A micro servo hangs shaft-down in the arm of a classroom robot, and this part is the upper half of its case. Origin: the servo's output axis, at the height of the arm's pins. x runs to the rear, z up.

- Servo: the body runs from x -5.9 to 16.7, is 12 mm wide and ends at z 6. Its ears span x -10.6 to 21.4, with their upper faces at z -10 and 2.1 mm holes 27.8 mm apart. The ribbon leaves the front end at z 5.
- Arm: beams stand at y ±20.1. Pins of 4.8 mm enter from them at x -8 and 8, and their lips catch 7.0 mm deep.
- Below z -10 a cover closes the case and presses on the ears. Its two screws, 2.2 mm, come up at x 0, y ±10.
- A sensor stands ahead of x -12.1.

The stalled servo twists with 0.176 N m. 5,000 a year.

The servo enters from below, so the holder is an ABS box, open downward and moulded with a slide on each side for the pin holes.

It is 13.9 mm high, and the body passes through its roof. That opening fits with 0.15 mm all round. The ears rest against two posts, whose 1.95 mm pegs enter the ears' holes. The pegs have only 0.075 mm of play all round, so they take the servo's twist before the body touches the opening: 176 / 27.8 is about 6.3 N on each. Even at a peg's tip, 2 mm out, that bends its root with 6.3 x 2 / 0.73, about 17 MPa, and ABS bears about 40. A gap at the front end lets the ribbon pass as the servo goes in.

Walls and roof are 1.6 mm, but the pins' lips need an edge 7.0 mm deep. So a solid rail of that thickness runs along each side at pin height. It will show some sink, which I accept on a black case. The rails have room for a third pin hole on each side and one on top. In the top one a pin's lip reaches 2.75 mm from the hole's middle, and a plain side wall below the rail would leave only 2.2. So that wall has a groove inside, 6 mm wide and 0.7 mm deep, from the lower rim up to the rail. Behind it 0.9 mm of wall remains.

Two bosses of 4.4 mm, hanging from the roof, take the cover's screws.

The model, in FreeCAD:

```python
"""Gripper holder."""

import math
import FreeCAD as App
import Part
from FreeCAD import Vector

Z = Vector(0, 0, 1)
BOTH = (-1, 1)
P = 8
GAP = 0.1  # play; the front, sides and top stand back so far from the middle between two holes, which are 8 apart
THICK = P - 2 * GAP
HALF = THICK / 2
BORE = 4.9
CBORE = 6.2
CBORE_DEPTH = 0.8
CATCH = THICK - CBORE_DEPTH  # depth of the edge that a pin's lip catches behind
LIP_ROOM = 6.0
LIP_D = 5.5
DRAFT = 0.55
SLOPE = math.tan(math.radians(DRAFT))
WALL, RIB = 1.6, 1.2
PILOT_D = 1.75
BOSS_D = 4.4
MICRO_BODY = (22.6, 12, 22.7)
MICRO_AXIS = 5.9
MICRO_HOLES = (27.8, 0, 2.1)
MICRO_LEAD_WAY = (1.5, 4.4)  # beside the servo's end, for its ribbon
GRIP_X = (-11.9, 22)
GRIP_Y = 19.9
GRIP_SEAM = -10
GRIP_R = 2
GRIP_PINS = (-P, P, 2 * P)
GRIP_SCREWS = ((0, -10), (0, 10))


def oblong(x, y, z, r=0):
    """A rectangular wire between two x and two y at height z, with corners of radius r."""
    (x0, x1), (y0, y1) = x, y
    if not r:
        return Part.makePolygon([Vector(x0, y0, z), Vector(x1, y0, z), Vector(x1, y1, z), Vector(x0, y1, z), Vector(x0, y0, z)])
    arcs = [
        Part.makeCircle(r, Vector(x1 - r, y1 - r, z), Z, 0, 90),
        Part.makeCircle(r, Vector(x0 + r, y1 - r, z), Z, 90, 180),
        Part.makeCircle(r, Vector(x0 + r, y0 + r, z), Z, 180, 270),
        Part.makeCircle(r, Vector(x1 - r, y0 + r, z), Z, 270, 360),
    ]
    edges = []
    for arc, following in zip(arcs, arcs[1:] + arcs[:1]):
        start = arc.valueAt(arc.LastParameter)
        end = following.valueAt(following.FirstParameter)
        edges += [arc, Part.LineSegment(start, end).toShape()]
    return Part.Wire(edges)


def block(x, y, z, r=0):
    """A drafted block; z is (root, tip), and r rounds its upright edges."""
    (x0, x1), (y0, y1) = sorted(x), sorted(y)
    root, tip = z
    inset = abs(tip - root) * SLOPE
    wide = oblong((x0, x1), (y0, y1), root, r)
    narrow = oblong((x0 + inset, x1 - inset), (y0 + inset, y1 - inset), tip, r - inset if r else 0)
    return Part.makeLoft([wide, narrow], True, True)


def post(x, y, d, root, tip, angle=DRAFT):
    """A round boss or core pin along z, d across at its root."""
    height = abs(tip - root)
    way = Vector(0, 0, 1 if tip > root else -1)
    return Part.makeCone(d / 2, d / 2 - height * math.tan(math.radians(angle)), height, Vector(x, y, root), way)


def span(half, middle=0):
    return middle - half, middle + half


def socket(mouth, way):
    """A pin hole sunk from one side, way pointing out of its mouth; the pin's lip comes out behind it."""
    end, step = -CATCH - 0.2, -CBORE_DEPTH
    bore = Part.makeCone(BORE / 2, BORE / 2 + (step - end) * SLOPE, step - end, mouth + way * end, way)
    cbore = Part.makeCone(CBORE / 2, CBORE / 2 + 2 * SLOPE, 2, mouth + way * step, way)
    return bore.fuse(cbore)


MICRO_MIDDLE = MICRO_BODY[0] / 2 - MICRO_AXIS
GRIP_ROOM = (GRIP_X[0] + WALL, GRIP_X[1] - WALL), span(GRIP_Y - WALL)


ceiling, rail = HALF - WALL, GRIP_Y - CATCH
holder = block(GRIP_X, span(GRIP_Y), (GRIP_SEAM, HALF), GRIP_R)
holder = holder.makeChamfer(0.5, [e for e in holder.Edges if e.CenterOfMass.z > HALF - 0.001])
holder = holder.cut(block(*GRIP_ROOM, (GRIP_SEAM, HALF - CATCH), 0.6))
holder = holder.cut(block((GRIP_ROOM[0][0] + GAP, GRIP_ROOM[0][1] - GAP), span(rail), (HALF - CATCH, ceiling), 0.3))
for x, y in GRIP_SCREWS:
    holder = holder.fuse(post(x, y, BOSS_D, ceiling, GRIP_SEAM)).removeSplitter()
    holder = holder.cut(post(x, y, PILOT_D + 0.05, GRIP_SEAM, ceiling - 1))
for s in BOTH:
    # seats of the servo's ears, each with a peg
    x = MICRO_MIDDLE + s * MICRO_HOLES[0] / 2
    holder = holder.fuse(block((x - s * 1.6, x + s * 2), span(1.6), (ceiling, GRIP_SEAM))).removeSplitter()
    holder = holder.fuse(post(x, 0, MICRO_HOLES[2] - 0.15, GRIP_SEAM, GRIP_SEAM - 2, 3)).removeSplitter()
    for x in GRIP_PINS:
        holder = holder.cut(socket(Vector(x, s * GRIP_Y, 0), Vector(0, s, 0)))
    for x in GRIP_PINS:
        holder = holder.cut(block(span(LIP_ROOM / 2 - GAP / 2, x), (s * (rail - RIB), s * rail), (GRIP_SEAM, LIP_D / 2 + GAP)))
    # a groove in the side wall, for the lip of the pin in the top hole
    holder = holder.cut(block(span(LIP_ROOM / 2), (s * 2 * P, s * (2 * P + LIP_ROOM / 2)), (GRIP_SEAM, HALF - CATCH)))
    holder = holder.cut(socket(Vector(0, s * 2 * P, HALF), Z))
holder = holder.cut(block(span(MICRO_BODY[0] / 2 + 0.15, MICRO_MIDDLE), span(MICRO_BODY[1] / 2 + 0.15), (ceiling - 1, HALF), 1))
holder = holder.cut(block((-MICRO_AXIS - MICRO_LEAD_WAY[0], 0), span(MICRO_LEAD_WAY[1] / 2), (GRIP_SEAM, HALF)))

result = holder.removeSplitter()
Part.show(result)
```
